Each of a motor's twelve stator teeth needs an insulator at both ends, under its coil: 24 a motor, 36,000 a year.

Datum: the tooth's end face is z = 0, with r measured along the tooth from the motor's axis. The tooth is 14 wide. Film liners, 0.25 thick, cover both flanks and stand out to z = 2.5, and their edges must not meet the wire. A 3 mm hole lies at r = 75.

A machine winds 1.0 mm enamelled wire between r = 47.6 and 69. The coil builds up 3.6 at the inner end and 8.2 at the outer, and must not slide off. At one end of the motor a circuit board rests on the insulators at z = 13. At the other, metal begins at z = 15. The frame's wall is at r = 80.5. Expect about 126 °C in the winding.

Hot wire under tension bears on this part, so it must stay stiff at 126 °C and insulate. PPS with 40 % glass does both, and 36,000 a year justifies a mould.

A foot 13.9 wide stands between the two film liners. Above it a crown 14.5 wide covers their edges. Its underside is at z = 2.7, so it clears the film by 0.2. The winding floor is at z = 4, with its edges rounded to 1.2 mm so that the wire bends without damage to its enamel.

Two walls, 1.5 thick, keep the coil between r = 47.6 and 69. The outer one is 32 wide, since the coil is 30.9 wide there, and the inner one is 20. The coil's top reaches 4 + 8.2 = 12.2. The walls end at 13, where they also carry the board.

A tapered peg, 4 long, locates the part in the tooth's hole. The mould parts between foot and crown.

CAD program (CadQuery, mm):

```python
"""Tooth insulator. Its foot stands between the cuffs of two liners, its crown covers their edges, and two walls keep the coil's end."""

import cadquery as cq

DRAFT = 1
TOOTH_W = 14
PEG_R, PEG_D, PEG_L = 75, 3, 4
LINER_T = 0.25
CAP_FOOT, CAP_FLOOR, CAP_CROWN_R, CAP_H, CAP_WALL, CAP_WALL_W = 2.7, 4, 1.2, 13, 1.5, (20, 32)
COIL_SPAN = (47.6, 69)

COIL_CORE = TOOTH_W + 2 * LINER_T

walls = (COIL_SPAN[0] - CAP_WALL / 2, COIL_SPAN[1] + CAP_WALL / 2)
start = walls[0]
length = PEG_R + PEG_D - start

cap = (
    cq.Workplane("XY", origin=(start, 0, CAP_FOOT))
    .box(length, COIL_CORE, CAP_FLOOR - CAP_FOOT, centered=(False, True, False))
    .edges("|X and >Z")
    .fillet(CAP_CROWN_R)
)

for x, width in zip(walls, CAP_WALL_W):
    wall = (
        cq.Workplane("XY", origin=(x, 0, CAP_FOOT))
        .placeSketch(cq.Sketch().rect(CAP_WALL, width).vertices().fillet(0.5))
        .extrude(CAP_H - CAP_FOOT, taper=DRAFT)
    )
    cap = cap.union(wall)

foot = (
    cq.Workplane("XY", origin=(start + length / 2, 0, CAP_FOOT))
    .rect(length, TOOTH_W - 0.1)
    .extrude(-CAP_FOOT, taper=DRAFT)
)

# The peg narrows by 0.06 over its length and ends in a 0.3 chamfer
peg = (
    cq.Workplane("XZ", origin=(PEG_R, 0, 0))
    .polyline([
        (0, 0),
        (PEG_D / 2 - 0.06, 0),
        (PEG_D / 2 - 0.12 + 0.06 * 0.3 / PEG_L, 0.3 - PEG_L),
        (PEG_D / 2 - 0.12 - 0.3, -PEG_L),
        (0, -PEG_L),
    ])
    .close()
    .revolve(360, (0, 0, 0), (0, 1, 0))
)

result = cap.union(foot).union(peg)
```
